Two fingers of a prosthetic hand swing on one shaft, which also holds the hand's two plates apart. Measure along the shaft from the back plate's inner face; the other plate's inner face is at 25 mm. Both plates have 3.2 mm holes for M3 screws.

The fingers are 3 mm thick with 6.0 mm bores, and occupy 1.5 to 4.5 mm and 20.5 to 23.5 mm. A plastic washer, 1.35 mm thick, lies on the shaft between each finger and its plate. They need to turn freely and keep that spacing, with a few tenths of float.

A closing spring, 13 mm across, runs between them, square to the shaft, with its centre line at 11.4 mm. With the hand open, that line passes only 8.5 mm from the shaft's axis, and the spring must not rub. The fingers can load the shaft with 165 N in all. Sweat reaches it. Make 600 a year.

The spring decides the shape. Its side comes within 8.5 - 6.5 = 2.0 mm of the axis, so a straight 6 mm shaft would be in its way. I waist the shaft to 3.5 mm at 11.4 mm, with a 6.7 mm radius that follows the spring and leaves about 0.2 mm.

Each finger loads the shaft with about 83 N, 3 mm from its plate. The waist then bends at 83 x 3 / 4.2 = 59 MPa, which is easy for 316 stainless, with its yield of about 200 MPa. That steel also stands sweat; 303 would turn more easily, but its sulphur lets the salt pit it. The whole piece is turned.

The journals are 5.96 mm. Between them the shaft is 8 mm thick from 4.65 to 20.35 mm, and those shoulders keep the fingers apart. The M3 holes are blind, threaded 6 mm deep from each end: a 2.5 mm hole right through would leave the waist a wall of 0.5 mm.

The part in CadQuery (millimetres):

```python
"""Finger post."""

from math import radians, tan
import cadquery as cq

EDGE = 0.3  # broken edge
RUN = 0.04  # running clearance, off the shaft
FLOAT = 0.3  # end float of a finger, more than sheet strays in thickness
M3 = 3
M3_PITCH = 0.5
M3_CORE = M3 - M3_PITCH
BASE_DEPTH = 25
FINGER_GAP = 16
POST_D = 6
FINGER_POST_D, WAIST_D, WAIST_R = 8, 3.5, 6.7  # the waist passes the spring when the hand is open
POST_THREAD_L, POST_DRILL_L = 6, 7
HOOK_Z = -1.1


def point_length(diameter, angle=118):
    """How far a drill's point runs ahead of its full diameter."""
    return diameter / 2 / tan(radians(angle / 2))


def half_section(*points):
    """The wire to revolve about Z, through (diameter, z)."""
    return cq.Workplane("XZ").polyline([(d / 2, z) for d, z in points]).close()


FINGER_JOURNAL_L = (BASE_DEPTH - FINGER_GAP + FLOAT) / 2


def tapped_blind(end, way):
    """The inside of a blind hole, drilled and tapped M3, from its point on the axis out to that end."""
    return [
        (0, end + way * (POST_DRILL_L + point_length(M3_CORE))),
        (M3_CORE, end + way * POST_DRILL_L),
        (M3_CORE, end + way * POST_THREAD_L),
        (M3, end + way * POST_THREAD_L),
        (M3, end),
    ]


d, low, high = POST_D - RUN, FINGER_JOURNAL_L, BASE_DEPTH - FINGER_JOURNAL_L
post = half_section(
    *tapped_blind(0, 1),
    (d - 2 * EDGE, 0),
    (d, EDGE),
    (d, low),
    (FINGER_POST_D, low),
    (FINGER_POST_D, high),
    (d, high),
    (d, BASE_DEPTH - EDGE),
    (d - 2 * EDGE, BASE_DEPTH),
    *reversed(tapped_blind(BASE_DEPTH, -1)),
).revolve(360, (0, 0), (0, 1))

waist = (
    cq.Workplane("XZ")
    .moveTo(WAIST_D / 2 + WAIST_R, BASE_DEPTH / 2 + HOOK_Z)
    .circle(WAIST_R)
    .revolve(360, (0, 0), (0, 1))
)

result = post.cut(waist)
```
